- Moving part of a silicone valve. It shuts the outlet, passes glue down from the cartridge above, and is driven by air. Datum: the outlet's face; mm up.
- Outlet: sharp edge, 2.5 bore.
- Glue chamber above it: 9 bore from 2 to 16.
- Lower guide: 10 bore from 16 to 42, glue lip seal at 31.5 to 34.5, air O-ring at 38.5 to 40.5.
- Air chamber: 20 bore from 42, ports at 45.5 and 67.5, 5 to 6 bar; 17 x 1.5 O-ring.
- Upper guide: 10 bore from 73, O-ring at 75.5 to 77.5, lip seal at 83.5 to 86.5. Its lower face stops the 2 mm stroke.
- Spring, 18 outside and 14.8 inside, 3.2 N/mm, 32 free, presses down from 73.
- Seal friction about 25 N.
- Glue reaches 2.8 bar. Annual need 300.

Glue, air and stroke all meet on one axis, so needle, piston and stems are one piece. It is turned from 303 stainless, and the stems and piston are ground in line afterward.

Glue runs down a blind bore, 7 then 6 mm, and leaves by a 3 mm cross hole below the lower seal. Both stems are 9.94 mm, so glue pressure balances apart from the small outlet.

The piston has 236 mm² beside the stem. At 5 bar that is 118 N; less 25 N of friction and 50 N of spring, 43 N is left to open. The spring is 18.5 mm long when shut and presses with 43 N, so it closes without air. A 13 mm shoulder sets the 2 mm stroke.

The tip is a 45 degree cone. Lifted, it opens about twice the outlet's area. The wall at the cross hole is only 1 mm: about 16 mm² under 160 N of closing force, or 10 MPa.

The part in build123d (millimetres):

```python
"""Valve spool. z = 0 is its tip, 0.5 below the outlet's face when shut.

SPOOL_Z and ADAPTER_Z are heights in the whole machine, of this tip and of the upper guide's lower face.
"""

from collections import namedtuple
from build123d import *

Y = Vector(0, 1, 0)
CUT = Mode.SUBTRACT
PITCH = {3: 0.5, 4: 0.7, 5: 0.8, 6: 1, 8: 1.25}  # ISO metric coarse
CORE = {3: 2.5, 4: 3.3, 5: 4.2, 6: 5, 8: 6.8}
CLEAR = {3: 3.4, 4: 4.5, 5: 5.5, 6: 6.6, 8: 9}
COUNTERBORE = {3: 6, 4: 8, 5: 10, 6: 12}
LEAD_IN = 0.4  # chamfer at the mouth of a seat
COUNTERSINK = 2.24  # ISO 10642 head, in thread diameters
Holes = namedtuple("Holes", "kind size at into depth sink mouth", defaults=[0, 0])
Pocket = namedtuple("Pocket", "at into along length width radius depth through mouth", defaults=[False, 0])
VALVE_BORE = 20
STEM_BORE = 10
VALVE_LIFT = 2
ADAPTER_Z = 381
SPOOL_Z, SPOOL_H, PISTON_Z = 307.5, 89.5, (49, 55)  # hollow needle and piston in one
STEM_D, PISTON_D, SPOOL_STOP = STEM_BORE - 0.06, VALVE_BORE - 0.1, ADAPTER_Z - SPOOL_Z - VALVE_LIFT
SPOOL_OUTSIDE = [(1.5, 0), (6, 2.25), (6, 19.5), (8, 20.5), (8, 26.5), (STEM_D, 29.5), (STEM_D, PISTON_Z[0]), (PISTON_D - 1, PISTON_Z[0]),
                 (PISTON_D, PISTON_Z[0] + 0.5), (PISTON_D, PISTON_Z[1] - 0.5), (PISTON_D - 1, PISTON_Z[1]), (13, PISTON_Z[1]), (13, SPOOL_STOP),
                 (STEM_D, SPOOL_STOP), (STEM_D, SPOOL_H - 1.5), (STEM_D - 1, SPOOL_H)]  # both stems enter their seals by 18 degree cones
SPOOL_INSIDE = [(0, 0), (0, 21.9), (6, 23), (6, 63.3), (7, 63.5), (7, SPOOL_H)]
PISTON_GROOVE = (17.6, PISTON_Z[0] + 2, 2)  # O-ring 17 x 1.5, squeezed 20%
SPOOL_PORT = Holes("plain", 3, [(0, -4, 24.7)], Y, 8)


def span(xs, ys, mode=Mode.ADD):
    with Locations((sum(xs) / 2, sum(ys) / 2)):
        Rectangle(abs(xs[1] - xs[0]), abs(ys[1] - ys[0]), mode=mode)


def outline(points, mode=Mode.ADD):
    Polygon(*points, align=None, mode=mode)


def rod(d, z0, z1, mode=Mode.ADD):
    with Locations((0, 0, (z0 + z1) / 2)):
        Cylinder(d / 2, abs(z1 - z0), mode=mode)


def facing(point, way):
    """A place whose z points that way."""
    return Plane(origin=point, z_dir=way).location


def hole_d(holes):
    return CLEAR[holes.size] if holes.kind in ("clear", "sunk") else holes.size


def rounded(length, width, radius):
    if 2 * radius < width:
        RectangleRounded(length, width, radius)
    elif length > width:
        SlotOverall(length, width)
    else:
        Circle(radius)


def machine(cuts):
    """Takes holes and pockets out of the piece that is being built."""
    for cut in cuts:
        if isinstance(cut, Pocket):
            with BuildSketch(*[Plane(p, cut.along, cut.into) for p in cut.at]) as sketch:
                rounded(cut.length, cut.width, cut.radius)
            extrude(sketch.sketch, cut.depth, dir=cut.into, mode=CUT)
            if cut.mouth:
                chamfer(edges(Select.LAST).group_by(Axis((0, 0, 0), cut.into))[0], cut.mouth)
            continue
        with Locations(*[facing(p, cut.into) for p in cut.at]):
            rod(hole_d(cut), 0, cut.depth, CUT)
            if cut.kind == "blind":
                rod(CORE[cut.size], 0, cut.depth + 2 * PITCH[cut.size], CUT)
            if cut.kind == "sunk":
                head = COUNTERSINK * cut.size / 2
                Cone(head, 0, head, align=(Align.CENTER, Align.CENTER, Align.MIN), mode=CUT)
            if cut.kind == "dowel":
                with Locations((0, 0, cut.depth)):
                    Cone(cut.size / 2, 0, 0.3 * cut.size, align=(Align.CENTER, Align.CENTER, Align.MIN), mode=CUT)
            if cut.kind in ("reamed", "dowel"):
                Cone(cut.size / 2 + LEAD_IN, cut.size / 2 - LEAD_IN, 2 * LEAD_IN, align=(Align.CENTER, Align.CENTER, Align.MIN), mode=CUT)
            if cut.sink:
                rod(COUNTERBORE[cut.size], 0, cut.sink, CUT)
            if cut.mouth:
                rim = COUNTERBORE[cut.size] / 2
                Cone(rim + cut.mouth, rim - cut.mouth, 2 * cut.mouth, align=(Align.CENTER, Align.CENTER, Align.MIN), mode=CUT)


def spin(outside, inside=None, grooves=()):
    """Revolves an outline about z."""
    inside = inside or [(0, outside[0][1]), (0, outside[-1][1])]
    with BuildSketch(Plane.XZ) as sketch:
        outline([(d / 2, z) for d, z in outside + inside[::-1]])
        for d, z, width in grooves:
            span((d / 2, d), (z, z + width), CUT)
    revolve(sketch.sketch, Axis.Z)


outside = SPOOL_OUTSIDE
inside = SPOOL_INSIDE
grooves = [PISTON_GROOVE]
cuts = [SPOOL_PORT]

with BuildPart() as piece:
    spin(outside, inside, grooves)
    machine(cuts)

result = piece.part
```
